A small brushed motor drives a nylon gear wheel, and we need the pinion on its shaft. Measure heights from the pinion's lower end.

- Shaft: steel, 1.01 mm, tip at 1.8 mm. Ten straight ridges, 1.14 mm across their tops, cover the first 0.6 mm. The pinion is pressed on and must not slip.
- Wheel: axis 5.7 mm away, 31 teeth, module 0.3, pressure angle 20 degrees, profile shift -0.6, tip radius 4.78 mm, teeth from 0.1 to 1.0 mm. Ratio 31:7.
- Above: another gear passes at 2.9 mm. Below: the motor's nose is 0.2 mm away.
- Load: 1.3 mN m at stall, with frequent reversals, and up to 25,000 rpm.
- Surroundings: greased, inside a closed case.

Make 200,000 a year.

Seven teeth at module 0.3 leave little metal round a 1 mm shaft: the root radius is 0.85 mm, so the wall is 0.35 mm. A plastic pinion that thin could creep or split on a press fit. Brass holds, and lets the steel ridges bite. C360 also turns and hobs cleanly. The blank is turned and drilled from rod, then hobbed on its bore so that the teeth run true.

At 20 degrees a seven-tooth pinion needs a profile shift of (17 - 7) / 17 = 0.59 to escape undercut. It has 0.6, which matches the wheel's -0.6 and keeps the centres at 5.7 mm. The tip radius is 1.47 mm.

The tooth load is only 1.3 mN m / 1.05 mm = 1.2 N, so grip sets the length, not strength. At 1.7 mm the pinion covers the ridges and 1.1 mm of plain shaft, and stays 1.2 mm below the gear above. The teeth run the full length, so one hobbing pass makes them.

CAD program (CadQuery, mm):

```python
"""Motor pinion."""

import math
import cadquery as cq

STAGE_1 = (0.3, 7, 31, 20, 0.6, 1.47, 4.78)
PINION_THINNING = 0.04  # in modules; part of the backlash, to which the bearings' play adds
TIP_CLEARANCE = 0.07


def centres(stage):
    return stage[0] * (stage[1] + stage[2]) / 2


MOTOR_SHAFT_D = 1.0
PINION_L = 1.7


def polar(r, degrees):
    return r * math.cos(math.radians(degrees)), r * math.sin(math.radians(degrees))


def pinion_outline(stage):
    """Involute teeth with full round roots; a tooth lies on +x. All counts are odd, so a gap lies on -x, and the train meshes as it stands."""
    module, teeth, _, pressure_angle, shift, tip, wheel_tip = stage
    alpha, step = math.radians(pressure_angle), 360 / teeth
    base = module * teeth / 2 * math.cos(alpha)
    root = centres(stage) - wheel_tip - TIP_CLEARANCE

    def pressure(r):
        return math.acos(min(base / r, 1))

    def half_tooth(r):
        at_pitch = (math.pi / 2 + 2 * shift * math.tan(alpha) - PINION_THINNING) / teeth
        return math.degrees(at_pitch + math.tan(alpha) - alpha - math.tan(pressure(r)) + pressure(r))

    # The root's arc ends where it is tangent to the flanks
    root_end = root
    for _ in range(8):
        gap = math.radians(step / 2 - half_tooth(root_end))
        root_end = root / math.cos(gap) + root_end * math.tan(gap) * math.tan(math.pi / 4 - (gap + pressure(root_end)) / 2)
    flank = [(r, half_tooth(r)) for r in (root_end + share * (tip - root_end) for share in (0, 0.12, 0.35, 0.65, 1))]
    foot_angle = flank[0][1]

    outline = cq.Workplane("XY").moveTo(*polar(root_end, -foot_angle))
    for k in range(teeth):
        middle = k * step
        rising = [polar(r, middle - angle) for r, angle in flank]
        falling = [polar(r, middle + angle) for r, angle in reversed(flank)]
        outline = (
            outline.threePointArc(rising[1], rising[2])
            .threePointArc(rising[3], rising[4])
            .lineTo(*falling[0])
            .threePointArc(falling[1], falling[2])
            .threePointArc(falling[3], falling[4])
            .threePointArc(polar(root, middle + step / 2), polar(root_end, middle + step - foot_angle))
        )
    return outline.close()


pinion = (
    pinion_outline(STAGE_1)
    .extrude(PINION_L)
    .faces(">Z")
    .workplane(origin=(0, 0, 0))
    .hole(MOTOR_SHAFT_D)
)

result = pinion
```
